- The small front roller of a floor-cleaning robot. It sits in a swivelling fork, 10 mm behind the swivel axis.
- It turns on a fixed steel pin, 3 mm across, whose axis is 12 mm above the floor.
- Measured from that pin, the fork's cheeks stand 10.3 mm to each side and its roof is 13.2 mm above.
- Speed: 0.3 m/s over the floor.
- Load: 5 N in normal running, 25 N when the robot drops off a door sill.
- It must swivel easily and leave no marks on wood or tile.
- Surroundings: damp floor, grit, hair; nobody will oil it.
- We need 200,000 a year.

The pin's height fixes the diameter at 24 mm. At 0.3 m/s that is 0.3 / (π × 0.024) = 4 turns a second on a dry pin. Acetal suits this: it slides on steel without oil and takes up little water.

The tread is a barrel. It falls from 12 mm radius in the middle to 10 mm at the ends, an arc of 25 mm radius. The roller then touches the floor near its middle and scrubs little when the fork swivels.

It is 19.6 mm long, which leaves about 0.5 mm to each cheek.

A solid roller would sink as it cools, so I core both ends. What remains is a rim, a hub and a 2.4 mm web between them.

The mould parts at the crown. The bore is cored from both ends, 3.14 mm in the middle and 3.34 mm at the mouths, so it runs on its middle. The gate is on the end of the hub, away from the tread.

CAD program (CadQuery, mm):

```python
"""Caster roller, drawn with the pin's axis upright along z and the origin at the roller's middle."""

import cadquery as cq

CASTER_ROLLER = 24


def make_caster_roller():
    r = CASTER_ROLLER / 2
    return (
        cq.Workplane("XZ")
        .moveTo(r - 2, -9.8)
        .threePointArc((r, 0), (r - 2, 9.8))
        .polyline(
            [
                (r - 4, 9.8), (r - 4.2, 1.2), (3.9, 1.2), (3.7, 9.8), (1.67, 9.8), (1.57, 0),
                (1.67, -9.8), (3.7, -9.8), (3.9, -1.2), (r - 4.2, -1.2), (r - 4, -9.8),
            ],
            includeCurrent=True,
        )
        .close()
        .revolve(360, (0, 0, 0), (0, 1, 0))
    )


result = make_caster_roller()
```
